A hand gun for silicone is parked beside the feeder's lid. Its holder must swing aside, because the lid cannot open past it.

Datum: the parked gun's axis, in the plane of the top face of a fixed lug; x to the right, y rearward.

- Gun body 18 mm in diameter, dropped in from above, held by a collar 22 mm in diameter. Its trigger hangs 20.5 mm from the axis, on the -x side.
- Pivot: M6 screw through the lug at x -22, y 74.5.
- A 15 mm square post stands between them, its centre at x 0, y 59.
- It swings aside by 105 to 120 degrees and stops there against the post.
- The operator may push down on the gun with 50 N.
- 300 a year.

Everything happens in one plane, so a flat plate will do: 6 mm S235, laser-cut, tumbled and powder coated.

The gun drops into a ring with an 18.6 mm hole, 0.3 mm clear all round, and its collar rests on the rim. The ring is 30 mm across, which stays 5.5 mm inside the trigger.

A 12 mm wide arm runs straight from ring to pivot, 77.7 mm. On that line it passes the post with a little over 1 mm to spare, so it needs no bend. At the pivot it widens to an eye of 19 mm round a 6.6 mm hole.

Beyond the pivot the arm runs on as a heel, 22 mm to its tip. When the holder is swung aside, the heel meets the post at about 113 degrees and stops it, with no separate stop.

A push of 50 N bends the arm with 50 x 77.7 = 3.9 N m; on 12 x 6 mm that is 54 MPa.

CAD program (CadQuery, mm):

```python
"""Gun holder. A ring on an arm, whose heel meets the post when it is swung aside.
z = 0 is the plate's top face, under the gun's collar; the lug's top face, the brief's datum plane, is at z = -6."""

import math

import cadquery as cq

CLEAR = {3: 3.4, 4: 4.5, 5: 5.5, 6: 6.6, 8: 9, 10: 11}  # clearance holes, ISO 273
TUBE = 15
HANDLE_X = 80.5
HANDLE_Y = 84
GUN_AT = (-HANDLE_X, 25, 422)
GUN_D = 18
RING_D, SWIVEL_T, SWIVEL_W, SWIVEL_EYE, SWIVEL_HEEL = 30, 6, 12, 19, 16
LUG_X, LUG_W = (-30, 7), 16  # the holder swivels aside on this lug, so that the lid can open
LUG_Y = HANDLE_Y + TUBE / 2 - GUN_AT[1]
SWIVEL_AT = (LUG_X[0] + LUG_W / 2, LUG_Y + LUG_W / 2)
X = cq.Vector(1, 0, 0)

reach = cq.Vector(*SWIVEL_AT)
holder = (
    cq.Workplane("XY")
    .circle(RING_D / 2)
    .extrude(-SWIVEL_T)
    .pushPoints([reach])
    .circle(SWIVEL_EYE / 2)
    .extrude(-SWIVEL_T)
    .pushPoints([reach * ((1 + SWIVEL_HEEL / reach.Length) / 2)])
    .slot2D(reach.Length + SWIVEL_HEEL + SWIVEL_W, SWIVEL_W, math.degrees(X.getAngle(reach)))
    .extrude(-SWIVEL_T)
    .pushPoints([(0, 0)])
    .hole(GUN_D + 0.6)
    .pushPoints([reach])
    .hole(CLEAR[6])
)

result = holder
```
